This disc throws pesticide outward as droplets from under a spraying drone; its speed sets their size.

Reference: the face on which the spindle's washer sits, z 0, with z up; mm.

- Spindle 4 across below the washer, M4 thread for a lock nut from about z −6, end at z −15
- Washer 9 across, 0.8 thick
- Drive: a loose cross pin, 1.5 × 8, through the spindle at z −1.2; the disc must keep it in and come off with a spanner
- Liquid, 0.28 L/min, falls round the spindle from a sleeve 11 across that ends at z 3
- Fixed housing above: 48 across, underside at z 8
- 6,500 to 16,000 rpm; motor peak 0.06 N m
- Must run true; pesticides, some with solids
- Annual quantity: 400

Balance at 16,000 rpm matters most, so the disc is turned complete in one chucking. Acetal is light, machines cleanly and stands the liquid. The rim runs at 42 m/s, which stresses it by only about 2.5 MPa.

It is a shallow dish, 50 mm across, so that droplets leave 1 mm outside the housing. From a flat floor of 15 mm the cone climbs 5 mm to the rim, and the liquid spreads against it as it is flung out. The rim stays 3 mm below the housing.

Twenty-four radial grooves, 0.4 mm deep, start near the floor's edge and split the film into equal streams. They are open, so solids wash out.

A slot across the floor, 9 × 1.6 mm and 2.2 deep, takes the pin. Its ends trap the pin while the disc is on. The peak torque puts about 10 N on each side of the slot. A 13 mm hub reaches 8 mm below the floor and gives the nut a flat seat.

The model, in build123d:

```python
"""Disc. The face under the washer, z 0 in the brief, lies at z -110 here."""

import math
from build123d import *

DISC_D, DISC_RIM_Z, DISC_RIM_T, DISC_FLOOR_Z, DISC_FLOOR_D = 50, -105, 1.5, -110, 15
DISC_CONE_Z, DISC_HUB_D, DISC_HUB_Z, DISC_BORE = -115, 13, -118, 4
GROOVES, GROOVE_D, GROOVE_DEEP, GROOVE_FROM = 24, 1.5, 0.4, 10
DRIVE_SLOT = (9, 1.6, 2.2)


def cos(angle):
    return math.cos(math.radians(angle))


def tan(angle):
    return math.tan(math.radians(angle))


def outline(points, rounds=()):
    """A half section in the XZ plane, to revolve; rounds: (corner, radius)."""
    with BuildSketch(Plane.XZ) as section:
        with BuildLine():
            Polyline(*points, close=True)
        make_face()
        for corner, radius in rounds:
            fillet(section.vertices().sort_by_distance((*corner, 0))[0], radius)
    return section.sketch


DISH_ANGLE = math.degrees(math.atan2(DISC_RIM_Z - DISC_FLOOR_Z, (DISC_D - DISC_FLOOR_D) / 2))


def groove_centre(radius):
    """The z of a groove's centre line at that radius."""
    return DISC_FLOOR_Z + (radius - DISC_FLOOR_D / 2) * tan(DISH_ANGLE) + (GROOVE_D / 2 - GROOVE_DEEP) / cos(DISH_ANGLE)


with BuildPart() as groove:
    with BuildSketch(Plane.XZ):
        with Locations((0, DISC_D / 4)):
            SlotCenterToCenter(DISC_D / 2, GROOVE_D, rotation=90)
        split(bisect_by=Plane.YZ)
    revolve(axis=Axis.Z)
with BuildPart() as disc:
    revolve(outline([(DISC_BORE / 2, DISC_FLOOR_Z), (DISC_FLOOR_D / 2, DISC_FLOOR_Z), (DISC_D / 2, DISC_RIM_Z), (DISC_D / 2, DISC_RIM_Z - DISC_RIM_T), (DISC_HUB_D / 2, DISC_CONE_Z),
                     (DISC_HUB_D / 2, DISC_HUB_Z), (DISC_BORE / 2, DISC_HUB_Z)]), Axis.Z)
    with Locations(*[Rot(0, 0, 360 * (k + 0.5) / GROOVES) * Pos(GROOVE_FROM, 0, groove_centre(GROOVE_FROM)) * Rot(0, 90 - DISH_ANGLE, 0) for k in range(GROOVES)]):
        add(groove.part, mode=Mode.SUBTRACT)
    with BuildSketch(Plane.XY.offset(DISC_FLOOR_Z)):
        SlotOverall(*DRIVE_SLOT[:2])
    extrude(amount=-DRIVE_SLOT[2], mode=Mode.SUBTRACT)

result = disc.part
```
